Please design the cross rail against which the three outgoing cables of a switchgear feeder bay are clamped, just above the floor.

Take x = 0 at the bay's middle and height from the rail's centre line. The rail spans between two 3 mm sheet partitions, whose faces are at x = -425 and x = +486. Each partition has two slots, 20.4 high and 9.9 wide, centred 20 above and 20 below the centre line. The next bay's rail meets the same partition from the other side, so a rail may use only one slot at each end.

The cables are 24 mm thick and stand upright at x = -230, 0 and +230. An insulating saddle presses them against the rail's front face. Its two M10 bolts, at x = ±170, come from the front and reach 13 mm past that face. The load is this squeeze and the cables' weight; current-limiting fuses ahead of the cables hold down fault forces.

Five go into each lineup, 200 a year.

Three cables need a flat, firm back, and the saddle's bolts need threads that can be reached from the front alone. A plain bar of 9.53 mm mild steel gives both: M10 has more than six turns in it (9.53 / 1.5), so no nut is needed behind. It is laser cut, tapped, welded between the partitions and painted.

The bar is 911 mm long, which fills the gap between the partition faces. A tab 20 mm wide at each end drops into a slot and sets the height before welding. The tab at the near end sits below the centre line and the one at the far end above it, so rails of adjoining bays never want the same slot. Each tab is 2.5 mm long and stays inside the 3 mm sheet.

The bar is 100 mm high. It therefore bears on solid sheet for about 20 mm above and below the pair of slots, where it can be welded.

The model, in FreeCAD:

```python
"""Cleat rail. A flat bar across a feeder bay, tapped for the cleat; y is the height from its centre line, and its front face is z = 0."""

import FreeCAD as App
import Part
from FreeCAD import Vector

T = 3.04  # 11 gauge sheet of the partitions
HEAVY = 9.53
BAY = 914
LAP = 32  # half of a partition's flange, which is centred on its bay line
CHANNEL_W = 100
TAB, TAB_L = 20, 2.5  # a tab at each end locates it in the partition, and stops short of the far face
CLEAT_BOLT_X = 170
CLEAT_RAIL_W = CHANNEL_W


def block(xs, ys, zs):
    size = [abs(b - a) for a, b in (xs, ys, zs)]
    return Part.makeBox(*size, Vector(min(xs), min(ys), min(zs)))


def holes(d, points, way, depth):
    return [Part.makeCylinder(d / 2, depth, Vector(*p), way) for p in points]


def bay_ends():
    """The faces of a feeder bay's two partitions, from its middle."""
    return {s: LAP - T / 2 + s * (BAY - T) / 2 for s in (-1, 1)}


ends = bay_ends()
rail = block((ends[-1], ends[1]), (-CLEAT_RAIL_W / 2, CLEAT_RAIL_W / 2), (-HEAVY, 0))
tabs = [
    block((rim, rim + s * TAB_L), (s * TAB / 2, s * 1.5 * TAB), (-HEAVY, 0))
    for s, rim in ends.items()
]
rail = rail.multiFuse(tabs).removeSplitter()
rail = rail.cut(holes(10, [(s * CLEAT_BOLT_X, 0, 0) for s in (-1, 1)], Vector(0, 0, -1), HEAVY))

result = rail
Part.show(result)
```
